Where the welding lines leave a robot's turret, a part is needed that closes the opening and holds an M32 × 1.5 cable gland. The opening is a Ø44 hole in a flat, machined, upright face of the casting, and four M4 threads lie round its centre on a 62 mm square. The gland has 10 mm of thread and a 36 mm hexagon, and grips a Ø20 bundle square to the face. The bundle is stiff and tugs sideways on the gland each time the robot swings. Dust and welding spatter reach this place. The turret is built 300 times a year, with one such outlet each.

The gland's thread decides the thickness. A 2 mm sheet would hold little more than one turn of M32 × 1.5, and a stiff cable would soon work it loose. The part therefore has a boss 14 mm high, tapped right through, so all 10 mm of the gland's thread engages.

Round the boss the plate is milled down to a 3 mm flange, 76 mm square, which short M4 screws can hold. The boss is 44 mm wide, leaving 6 mm of wall beside the thread and room for the screw heads at the corners.

It is milled from 6061-T6 flat bar in two set-ups. At 300 a year that needs no tooling, and the alloy taps cleanly. Tumbling takes off the sharp edges, and paint protects the outside.

The part in CadQuery (millimetres):

```python
"""Outlet cover: z = 0 on the turret's face, z pointing out of the turret and y up."""

import cadquery as cq

GLAND_THREAD = 32  # M32 a cable gland thread to EN 60423
CLEAR = {3: 3.4, 4: 4.5, 5: 5.5, 6: 6.6, 8: 9, 10: 11, 14: 15.5, 16: 18}
OUTLET_PLATE = (76, 76)
OUTLET_PITCH = (62, 62)
OUTLET_BOSS, OUTLET_T, OUTLET_H, OUTLET_R = (44, 56), 3, 14, 4

# flange
cover = (
    cq.Workplane("XY")
    .rect(*OUTLET_PLATE)
    .extrude(OUTLET_T)
    .edges("|Z")
    .fillet(OUTLET_R)
)

# boss
cover = cover.union(cq.Workplane("XY").rect(*OUTLET_BOSS).extrude(OUTLET_H))

# screw holes
cover = cover.cut(
    cq.Workplane("XY")
    .rarray(*OUTLET_PITCH, 2, 2)
    .circle(CLEAR[4] / 2)
    .extrude(OUTLET_T)
)

# gland thread
cover = cover.cut(cq.Workplane("XY").circle(GLAND_THREAD / 2).extrude(OUTLET_H))

result = cover
```
